A 57 kg servo motor hangs from this end piece, which enters a machine's 230 mm socket with a j6 pilot 4 mm high and takes four M12 bolts on a 265 mm circle, on the diagonals. With the mounting face at z = 0 and +z toward the machine, the motor's body begins at z = -23 with a 196 mm bore 13 mm deep, eight M8 threads on a 220 mm circle, 15 degrees either side of the diagonals, and a 5 mm dowel at 45 degrees on a 210 mm circle; a 45 x 100 x 25 mm bearing has its front face at z = -8.2 and is clamped from behind by a 138 mm disc with four M6 screws on a 120 mm circle, on the diagonals. It bears 1,860 N across the bearing or 500 N along it, and 108 N m, must let pliers reach a circlip 56 mm over its lugs from the front, and is made 400 times a year within 270 mm square.

At 400 a year a sand casting in A356 needs only a pattern, and turning gives the pilot, spigot and bearing seat. The pilot's limits are +0.016/-0.015 mm, so its lower one misses j6 by 0.002 mm. The plate is 241 mm square and 23 mm thick, which leaves 19 mm of metal outside each 15 mm bolt hole.

The M8 heads must not touch the machine, so their counterbores leave a 10 mm grip and put the heads 5 mm below the face. They notch the pilot's rim in eight short places.

The bearing seat is 24.8 mm deep from the disc's recess. The bearing stands 0.2 mm proud, and the disc clamps it rather than the flange. An 84 mm opening in front gives room for the pliers and still leaves an 8 mm shoulder for the outer ring.

A dish in front and pockets behind take out weight. They leave an 11 mm web with eight 7 mm ribs, and have 2 degrees of draft in the pockets. An O-ring groove in the spigot squeezes a 2.5 mm cord to 2 mm.

The model, in build123d:

```python
"""Front flange. Origin: the middle of the mounting face."""

import math
from build123d import *

SPIGOT_PLAY = 0.06
DOWEL_PLAY = 0.1
LEAD_IN, EDGE_BREAK = 0.8, 0.5
PITCH = {3: 0.5, 4: 0.7, 5: 0.8, 6: 1, 8: 1.25}
TAP_DRILL = {3: 2.5, 4: 3.3, 5: 4.2, 6: 5, 8: 6.8}
CLEARANCE = {3: 3.4, 4: 4.5, 5: 5.5, 6: 6.6, 8: 9}
RUNOUT = 3
DRAFT, POCKET_DRAFT, CAST_FILLET = 1, 2, 3
FLANGE, FLANGE_T, FLANGE_CORNER = 241, 23, 25
PILOT_D, PILOT_H = 230, 4
BOLT_CIRCLE, BOLT_HOLE = 265, 15
DISH_D, DISH_DEPTH, DISH_SLOPE, NOSE_D = 195, 6, 2, 120
RECESS_D = 84  # lets the circlip pliers in
NOSE_CHAMFER = 1
POCKET_INNER_D, POCKET_OUTER_D, POCKET_FLOOR, RIBS, RIB_T = 148, 180, 13, 8, 7
SCREW, SCREW_CIRCLE, SCREW_SPREAD, COUNTERBORE = 8, 220, 15, 14
SCREW_GRIP = 10
SPIGOT_D = 196
FRONT_SPIGOT_L = 12
O_RING_D = 192
O_GROOVE_W = 3.15
O_GROOVE_AT = 3
DOWEL_D = 5
DOWEL_CIRCLE = 210
DOWEL_DEPTH = 7
FRONT_BEARING = (45, 100, 25)
BEARING_NIP = 0.2  # the front outer ring stands proud of its seat, so that the retainer clamps it
RETAINER_D = 138
RETAINER_SCREW = 6
RETAINER_CIRCLE = 120
RETAINER_THREAD = 14
RETAINER_SEAT, RETAINER_PLAY = 2, 0.6  # the recess that centres the retainer
FLANGE_BACK = -FLANGE_T - FRONT_SPIGOT_L
RETAINER_FLOOR = FLANGE_BACK + RETAINER_SEAT
RETAINER_X = RETAINER_FLOOR - BEARING_NIP
FRONT_BEARING_X = RETAINER_X + FRONT_BEARING[2]
DOWN = (Align.CENTER, Align.CENTER, Align.MAX)


def polar(radius, angle):
    return radius * math.cos(math.radians(angle)), radius * math.sin(math.radians(angle))


def circle_of(diameter, count, start=0):
    return [polar(diameter / 2, start + 360 * k / count) for k in range(count)]


def slope(angle):
    return math.tan(math.radians(angle))


BOLTS = circle_of(BOLT_CIRCLE, 4, 45)
SCREWS = [polar(SCREW_CIRCLE / 2, 45 + 90 * k + side * SCREW_SPREAD) for k in range(4) for side in (-1, 1)]
FRONT_DOWEL, REAR_DOWEL = circle_of(DOWEL_CIRCLE, 2, 45)
RETAINER_SCREWS = circle_of(RETAINER_CIRCLE, 4, 45)


def bore(diameter, depth):
    """A hole that goes down from each current location."""
    Cylinder(diameter / 2, depth, align=DOWN, mode=Mode.SUBTRACT)


def drill_depth(size, thread, runout=RUNOUT):
    return thread + runout * PITCH[size]


def tapped(size, thread, runout=RUNOUT):
    bore(size, thread)
    bore(TAP_DRILL[size], drill_depth(size, thread, runout))


def facing_back(z):
    """The plane at z whose normal is -z; spots on it are given through mirrored()."""
    return Plane((0, 0, z), x_dir=(-1, 0, 0), z_dir=(0, 0, -1))


def mirrored(spots):
    return [(-x, y) for x, y in spots]


def half_section(points, rounded=(), radius=0):
    """The (r, z) outline of a turned shape, with the listed corners rounded."""
    with BuildSketch() as section:
        Polygon(*points, align=None)
        if rounded:
            fillet([v for v in section.vertices() if any(math.dist((v.X, v.Y), points[k]) < 1e-6 for k in rounded)], radius)
    return Plane.XZ * section.sketch


def spigot_outline(face, way, length):
    """The (r, z) points of a spigot with its O-ring groove, from its root at z = face to its tip."""
    r, groove = (SPIGOT_D - SPIGOT_PLAY) / 2, O_RING_D / 2
    steps = [(r, 0), (r, O_GROOVE_AT), (groove, O_GROOVE_AT), (groove, O_GROOVE_AT + O_GROOVE_W), (r, O_GROOVE_AT + O_GROOVE_W), (r, length - LEAD_IN), (r - LEAD_IN, length)]
    return [(radius, face + way * z) for radius, z in steps]


def flange_outline():
    with BuildSketch() as outline:
        RectangleRounded(FLANGE, FLANGE, FLANGE_CORNER)
    return outline.sketch


def flange_dish(rise=1):
    """The ring-shaped hollow between the pilot's rim and the nose."""
    inner, outer, floor = NOSE_D / 2, DISH_D / 2, PILOT_H - DISH_DEPTH
    lean = DISH_SLOPE * rise / DISH_DEPTH
    return half_section([(inner - lean, PILOT_H + rise), (inner + DISH_SLOPE, floor), (outer - DISH_SLOPE, floor), (outer + lean, PILOT_H + rise)], (1, 2), CAST_FILLET + 1)


def flange_pockets(rise=1):
    """The pockets between the ribs behind the flange."""
    top = FLANGE_BACK - rise
    depth, lean = -POCKET_FLOOR - top, rise * slope(POCKET_DRAFT)
    with BuildPart() as pockets:
        with BuildSketch(Plane.XY.offset(top)) as plan:
            Circle(POCKET_OUTER_D / 2 + lean)
            Circle(POCKET_INNER_D / 2 - lean, mode=Mode.SUBTRACT)
            with PolarLocations(POCKET_INNER_D / 2, RIBS):
                Rectangle(POCKET_INNER_D / 2, RIB_T - 2 * lean, mode=Mode.SUBTRACT)
            fillet(plan.vertices(), 2 * CAST_FILLET + lean)
        extrude(amount=depth, taper=POCKET_DRAFT)
        fillet(pockets.edges().group_by(Axis.Z)[-1], CAST_FILLET)
    return pockets.part


def flange_seats():
    """The (r, z) points of the retainer's recess and the bearing's seat, from the back inward."""
    pilot, seat, c = (RETAINER_D + RETAINER_PLAY) / 2, FRONT_BEARING[1] / 2, EDGE_BREAK
    return [(pilot + c, FLANGE_BACK), (pilot, FLANGE_BACK + c), (pilot, RETAINER_FLOOR), (seat + LEAD_IN, RETAINER_FLOOR), (seat, RETAINER_FLOOR + LEAD_IN), (seat, FRONT_BEARING_X)]


recess, pockets, c = RECESS_D / 2, flange_pockets(), NOSE_CHAMFER
with BuildPart() as flange:
    extrude(facing_back(0) * flange_outline(), FLANGE_T, taper=DRAFT)
    revolve(half_section([(0, 0), (PILOT_D / 2, 0), (PILOT_D / 2, PILOT_H - LEAD_IN), (PILOT_D / 2 - LEAD_IN, PILOT_H), (0, PILOT_H)]), Axis.Z)
    revolve(half_section([(0, -FLANGE_T), *spigot_outline(-FLANGE_T, -1, FRONT_SPIGOT_L), (0, FLANGE_BACK)]), Axis.Z)
    revolve(flange_dish(), Axis.Z, mode=Mode.SUBTRACT)
    add(pockets, mode=Mode.SUBTRACT)
    revolve(half_section([(0, PILOT_H), (recess + c, PILOT_H), (recess, PILOT_H - c), (recess, FRONT_BEARING_X), *reversed(flange_seats()), (0, FLANGE_BACK)]), Axis.Z, mode=Mode.SUBTRACT)
    with Locations(BOLTS):
        CounterSinkHole(BOLT_HOLE / 2, BOLT_HOLE / 2 + EDGE_BREAK, FLANGE_T, 90)
    with Locations(Plane.XY.offset(PILOT_H)):
        with Locations(SCREWS):
            bore(CLEARANCE[SCREW], PILOT_H + FLANGE_T)
            bore(COUNTERBORE, PILOT_H + FLANGE_T - SCREW_GRIP)
    with Locations(facing_back(RETAINER_FLOOR)), Locations(mirrored(RETAINER_SCREWS)):
        tapped(RETAINER_SCREW, RETAINER_THREAD)
    with Locations(facing_back(-FLANGE_T)), Locations(mirrored([FRONT_DOWEL])):
        bore(DOWEL_D + DOWEL_PLAY, DOWEL_DEPTH)

result = flange.part
```
